Before a network plug is crimped, its eight stranded wires, 0.9 to 1.0 mm over the insulation, must lie in order under the contacts; the installer fills this carrier by hand, checks the colours and slides it into the plug, one way up only. In mm from the foot of the chamber's nose wall, the chamber is 8.94 wide and widens rearward by 0.5° a side, with 2.4 of height for the first 4.1 and 3.4 at 5.7 back; a groove with 45° flanks runs along the left side wall, seen toward the nose with the contacts above, centred 1.55 up and reaching 4.9 from the centreline. Contacts 0.30 thick and 1.45 long come down at 1.02 pitch, alternately 0.85 back to a height of 1.39 and 2.55 back to 0.39, with one of the deeper ones next to the grooved wall, and 5,000,000 carriers are needed a year.

Grooves of 1.02 mm suit the thickest wire, but at 1.02 mm pitch on one level they would have no wall between them. The contacts reach two depths 1.0 mm apart, so the grooves alternate on two levels, with webs of 0.41 mm.

Clear polycarbonate shows the colours. The bar is injection moulded and the tool opens along the wires, so the grooves, the side key and the entry cones all draw. Each cone is 1.6 mm across and 0.5 mm deep and leads a wire into its groove.

A sloping bridge over the entry end keeps the wires in. Ahead of it the grooves are open to the contacts: the lower ones through slots of 0.46 mm, which leave 0.08 mm each side of a blade. The bar is 8.95 mm wide at the rear and tapers with the chamber, for 0.10 mm of play across. Its key stands 0.43 mm proud and runs in the wall's groove, so it won't enter upside down.

The part in FreeCAD (millimetres):

```python
"""Load bar. x = 0 is its entry end, and x runs forward to its nose, which meets the chamber's nose wall at x = 6.0; z is up from the underside at the entry end."""

from math import cos, radians, sin, tan
import FreeCAD as App
import Part
from FreeCAD import Vector

WAYS = 8
PITCH = 1.02
DRAFT = 0.5
BAR_L, BAR_H, BAR_R, BAR_CHAMFER, RAIL_H, WEB_H = 6.0, 3.15, 0.5, 0.15, 2.3, 1.6
BRIDGE_TOP, BRIDGE_L, BRIDGE_FOOT, NOTCH_X = 0.2, 1.7, 2.3, 1.15
BAR_W, RIB_H = 8.95, 2.0
GROOVE_D, UPPER_SLOT, LOWER_SLOT = 1.02, 0.9, 0.46  # for wires of 0.9 to 1.0
LOWER_Z, STAGGER = 0.9, 1.0
KEY_Y, KEY_Z, KEY_H = 4.9, 1.55, 0.6
KEY_ROOT_R = 0.0001  # at the entry end, all but sharp; the draft widens it towards the nose
FUNNEL_D = 1.6
FUNNEL_L = 0.5
FUNNEL_RIM = 0.25
SLOPE = tan(radians(DRAFT))
UPPER_Z = LOWER_Z + STAGGER
WAY_Y = [(i - (WAYS - 1) / 2) * PITCH for i in range(WAYS)]
UPPER_Y, LOWER_Y = WAY_Y[::2], WAY_Y[1::2]
GROOVES = [(y, UPPER_Z) for y in UPPER_Y] + [(y, LOWER_Z) for y in LOWER_Y]
X_AXIS = Vector(1, 0, 0)


def make_funnel():
    """The load bar's mouth: a cone for each wire leads it into its groove"""
    cones = []
    for y, z in GROOVES:
        mouth = Vector(0, y, max(z, FUNNEL_RIM + FUNNEL_D / 2))
        throat = Vector(FUNNEL_L, y, z)
        rings = [
            Part.Wire([Part.makeCircle(FUNNEL_D / 2, mouth, X_AXIS)]),
            Part.Wire([Part.makeCircle(GROOVE_D / 2, throat, X_AXIS)]),
        ]
        cones.append(Part.makeLoft(rings, True, True))
    return cones[0].multiFuse(cones[1:])


def make_section(x, inset):
    """The bar's outline at x, with its walls moved in by inset"""
    side = BAR_W / 2
    key_root = KEY_H / 2 + KEY_Y - side
    low, high = KEY_Z - key_root, KEY_Z + key_root
    corner = inset * tan(radians(22.5))

    def around(y, z, radius, angle):
        return Vector(x, y + radius * cos(radians(angle)), z + radius * sin(radians(angle)))

    def arc(y, z, radius, start, end):
        angles = (start, (start + end) / 2, end)
        return Part.Arc(*[around(y, z, radius, a) for a in angles]).toShape()

    arcs = [
        arc(side - BAR_R, BAR_R, BAR_R - inset, -90, 0),
        arc(side, low, inset, 180, 135),
        arc(side, high, inset, 225, 180),
        arc(BAR_R - side, BAR_R, BAR_R - inset, 180, 270),
    ]
    paths = [
        [around(BAR_R - side, BAR_R, BAR_R - inset, 270), around(side - BAR_R, BAR_R, BAR_R - inset, -90)],
        [around(side - BAR_R, BAR_R, BAR_R - inset, 0), around(side, low, inset, 180)],
        [
            around(side, low, inset, 135),
            Vector(x, KEY_Y - inset, KEY_Z - KEY_H / 2 + corner),
            Vector(x, KEY_Y - inset, KEY_Z + KEY_H / 2 - corner),
            around(side, high, inset, 225),
        ],
        [
            around(side, high, inset, 180),
            Vector(x, side - inset, BAR_H - inset),
            Vector(x, inset - side, BAR_H - inset),
            around(BAR_R - side, BAR_R, BAR_R - inset, 180),
        ],
    ]
    lines = [[Part.makeLine(a, b) for a, b in zip(path, path[1:])] for path in paths]
    return Part.Wire(
        lines[0] + [arcs[0]] + lines[1] + [arcs[1]] + lines[2] + [arcs[2]] + lines[3] + [arcs[3]]
    )


def make_prism(points, y, width):
    """An outline of (x, z) points, extruded from y towards +y"""
    corners = [Vector(px, y, pz) for px, pz in points]
    return Part.Face(Part.makePolygon(corners + corners[:1])).extrude(Vector(0, width, 0))


funnel = make_funnel()

# Tray with its key and a chamfered nose, and a sloping bridge over the entry end
# The key on the far rail has 45 degree flanks: the bar goes in one way up only
chamfer_x = BAR_L - BAR_CHAMFER
bar = Part.makeLoft(
    [
        make_section(0, KEY_ROOT_R),
        make_section(chamfer_x, chamfer_x * SLOPE),
        make_section(BAR_L, BAR_L * SLOPE + BAR_CHAMFER),
    ],
    True,
    True,
)

# The rails' top edge at the nose has its chamfer in the profile
rail_end = RAIL_H - BAR_L * SLOPE
rail_slope = (RAIL_H - rail_end) / (BAR_L - BRIDGE_L)
above_rails = make_prism(
    [
        (BRIDGE_TOP, BAR_H),
        (BRIDGE_L, RAIL_H),
        (BAR_L - BAR_CHAMFER, rail_end + BAR_CHAMFER * rail_slope),
        (BAR_L, rail_end - BAR_CHAMFER),
        (BAR_L, BAR_H),
    ],
    -KEY_Y,
    2 * KEY_Y,
)
bar = bar.cut(above_rails)

# Between the rails the bridge runs on down to three ribs, which part four open bays, each over an upper and a lower groove
bay = PITCH + (UPPER_SLOT + LOWER_SLOT) / 2
above_ribs = make_prism(
    [(BRIDGE_L, RAIL_H), (BRIDGE_FOOT, RIB_H), (BAR_L, RIB_H - BAR_L * SLOPE), (BAR_L, RAIL_H)],
    UPPER_Y[0] - UPPER_SLOT / 2,
    bay + (WAYS - 2) * PITCH,
)
bar = bar.cut(above_ribs)
for y in UPPER_Y:
    open_bay = make_prism(
        [
            (BRIDGE_L, RAIL_H),
            (BRIDGE_FOOT, RIB_H),
            (BRIDGE_FOOT + RIB_H - WEB_H, WEB_H),
            (BAR_L, WEB_H - BAR_L * SLOPE),
            (BAR_L, RAIL_H),
        ],
        y - UPPER_SLOT / 2,
        bay,
    )
    bar = bar.cut(open_bay)

# A shallow round notch in the bridge over each upper groove
notch_r = UPPER_SLOT / 2
for y in UPPER_Y:
    notch_end = Part.makeCylinder(notch_r, BAR_H, Vector(NOTCH_X + notch_r, y, UPPER_Z))
    notch = Part.makeBox(
        BAR_L - NOTCH_X - notch_r, UPPER_SLOT, BAR_H, Vector(NOTCH_X + notch_r, y - notch_r, UPPER_Z)
    )
    bar = bar.cut(notch.fuse(notch_end).removeSplitter())

# Eight grooves on two levels; the lower ones are slotted for the long blades
for y, z in GROOVES:
    bar = bar.cut(Part.makeCylinder(GROOVE_D / 2, BAR_L, Vector(0, y, z), X_AXIS))
for y in LOWER_Y:
    bar = bar.cut(Part.makeBox(BAR_L, LOWER_SLOT, BAR_H, Vector(BRIDGE_FOOT, y - LOWER_SLOT / 2, LOWER_Z)))
bar = bar.cut(funnel)

result = bar.removeSplitter()
Part.show(result)
```
